- Spray hose, 8 mm outside, runs along the underside of a drone's arm and must not sag or rattle.
- Arm: octagonal aluminium tube, 33 mm across flats, corners rounded to 3 mm, one flat facing down. No holes may be drilled in it.
- The hose runs parallel to the arm, with its axis 10 to 20 mm below the lower flat.
- The clip can slide on from the tube's end during assembly. The hose goes in later and is replaced in the field without tools.
- Load: the hose's own weight, with rotor vibration.
- Water, sun and crop chemicals; 12,000 a year.

No drilling means that the clip has to grip by friction. A slit band round the octagon does that, and the flats keep it from turning. PA6 without glass fibre is tough enough to flex each time a hose is changed.

The band is 1.65 mm thick and 6 mm wide, and is moulded 0.3 mm smaller across flats than the tube, so it already holds before it is tightened. Two ears hang below the slit, and one tapping screw draws them together.

Below the screw the ears form an 8 mm eye, centred 13 mm under the flat. Its mouth is 6 mm wide, so the soft hose is pushed in from below and stays there. Because the slit runs into the eye, the same screw also tightens the grip on the hose.

The profile is constant through the width, so the mould opens and shuts with one side pin for the screw hole.

The part in OpenSCAD (millimetres):

```openscad
// Inner hose clip. The origin is on the arm's axis; z runs along the arm and y points up, so the arm's lower flat is at y = -16.5.

$fn = 96;

INNER_FLATS = 33;
INNER_CORNER = 3;
HOSE_BAND = 1.5;
HOSE_CLIP_W = 6;
HOSE_EAR = 4;
HOSE_GRIP = 9.2;
HOSE_SCREW_DROP = 5;
HOSE_NIP = 0.15;  // by which the band is smaller than the tube on each side

half = INNER_FLATS / 2;
screw = -half - HOSE_SCREW_DROP;
eye = -half - 13;
eps = 0.1;

// A regular outline with a flat square to x.
module regular(flats, sides) {
    rotate(180 / sides)
        circle(r = flats / 2 / cos(180 / sides), $fn = sides);
}

module inner_section(depth = 0) {
    offset(r = INNER_CORNER - depth)
        regular(INNER_FLATS - 2 * INNER_CORNER, 8);
}

module clip_section() {
    difference() {
        union() {
            inner_section(-HOSE_BAND);
            translate([-HOSE_EAR, -half - 11])
                square([2 * HOSE_EAR, 11]);
            translate([-HOSE_GRIP, screw - 5.4 / 2])
                square([HOSE_GRIP, 5.4]);
            translate([0, eye])
                circle(r = 5.6);
        }
        translate([0, eye]) {
            circle(r = 4);
            translate([-3, -8])
                square([6, 8]);
        }
        translate([-0.6, eye])
            square([1.2, -eye]);
        inner_section(HOSE_NIP);
    }
}

module screw_hole() {
    translate([0, screw, 0])
        rotate([0, 90, 0]) {
            translate([0, 0, -HOSE_GRIP - eps])
                cylinder(d = 2.3, h = HOSE_GRIP + 2 * eps);
            cylinder(d = 3.1, h = HOSE_EAR + eps);
        }
}

difference() {
    linear_extrude(height = HOSE_CLIP_W, center = true)
        clip_section();
    screw_hole();
}
```
